This part keeps weld spatter and dust off the rails and ball screw on the front of a seam welder's travel beam. The carriage has to pass along it.

Distances run forward from the plane of the rail seats; heights are from the beam's axis.

- At each end of the beam stands a plate, 15 mm thick and 245 mm high, its front edge 66 mm forward. The plates' outer faces are 1,750 mm apart.
- Each plate has two M5 threads in that edge, 90 mm above and below the axis. The two pairs are 1,735 mm apart. At the ends of its travel the carriage reaches over them, 72 mm forward.
- The carriage reaches round the part above and below. It leaves a slot 256 mm high, from 52 to 72 mm forward, over the whole travel.
- Nothing can support the part between the end plates.
- It must come off for greasing with the carriage in place. Beyond the beam's right end there is free room to draw it out. 40 a year.

Only the two end plates can hold the cover, so it has to span 1,735 mm by itself inside a slot 20 mm deep. A flat sheet would be far too limp. I fold both long edges back to make a shallow channel, 250 mm high and 14 mm deep, in 2 mm DC01. The lips raise its stiffness about seventeen times over the flat sheet.

The front face lies 68 mm forward, 4 mm inside the slot. The lips end at 54 mm, 2 mm clear of the carriage, and 3 mm remain above and below.

It is still a light cover. A push of 10 N at mid length moves it about 1.8 mm, nearly to the carriage, so nobody may lean on it.

It screens the front only. Between its lips and the plane of the rail seats 54 mm stay open above and below for the carriage, so with this cover alone, dust that falls from above would reach the rails and the screw. The cover can't close that gap, because the carriage passes through it.

So I ask the beam's designer for a fixed roof: an angle of 2 mm sheet, 1,715 mm long, screwed to the beam's front face from 100 mm above the axis, over the upper rail and clear of the weld along its pad. Its underside lies 153 mm above the axis, 3 mm over the part of the carriage that reaches round the cover. Its front edge lies 68 mm forward, level with the cover's face and 4 mm behind the carriage's upright plate. That roofs the whole 54 mm, and the cover still slides out beneath it.

Dust can still drift in from the front, through the 28 mm between cover and roof that the carriage needs, and from below. The guide blocks and the ball nut need wipers, and rails and screw must be wiped clean at each greasing.

Laser cutting and two bends make it. Four 5.5 mm holes take M5 button head screws from the front. Their heads are 2.75 mm high and clear the carriage by 1.25 mm where it reaches over them; a cap screw's head, 5 mm high, would be struck. With the screws out, the cover slides endways through the carriage's slot. The cut edges are broken by 0.3 mm for the fitter's hands, then powder coated.

The part in CadQuery (millimetres):

```python
"""Beam cover.

X runs along the beam from its middle, Y back from the plane of the rail seats (forward is negative), Z up from the beam's axis.
"""

import cadquery as cq


def span(size, mid=0):
    return (mid - size / 2, mid + size / 2)


def grid(us, vs):
    return [(u, v) for u in us for v in vs]


CLEAR = {4: 4.5, 5: 5.5, 6: 6.6, 8: 9, 10: 11, 12: 13.5, 16: 18, 20: 22}
EDGE_BREAK = 0.3  # on the cut edges that a hand meets, where a piece is too large to tumble
BEAM_L, BEAM_TUBE = 1720, (100, 250, 6)
END_T = 15
BEAM_COVER_Y, BEAM_COVER_LIP, BEAM_COVER_SCREWS = -68, 14, grid(span(BEAM_L + END_T), span(180))
SHEET = 2
BEND_R = 2.5  # inside radius

length, height = BEAM_L + 2 * END_T, BEAM_TUBE[1]


def block(front, depth, height, r):
    """A block along the beam, with its two long front edges rounded."""
    return (
        cq.Workplane("XY", origin=(0, front, 0))
        .box(length, depth, height, centered=(True, False, True))
        .edges("|X and <Y")
        .fillet(r)
    )


cover = block(BEAM_COVER_Y, BEAM_COVER_LIP, height, BEND_R + SHEET).cut(
    block(BEAM_COVER_Y + SHEET, BEAM_COVER_LIP - SHEET, height - 2 * SHEET, BEND_R)
)

# The edges between the two skins of the sheet and its cut faces
cover = (
    cover.faces("<X or >X or >Y")
    .edges()
    .filter(lambda e: abs(e.Length() - SHEET) > 0.01)
    .chamfer(EDGE_BREAK)
)

screws = (
    cq.Workplane("XZ", origin=(0, BEAM_COVER_Y, 0))
    .pushPoints(BEAM_COVER_SCREWS)
    .circle(CLEAR[5] / 2)
    .extrude(-SHEET)
)

result = cover.cut(screws)
```
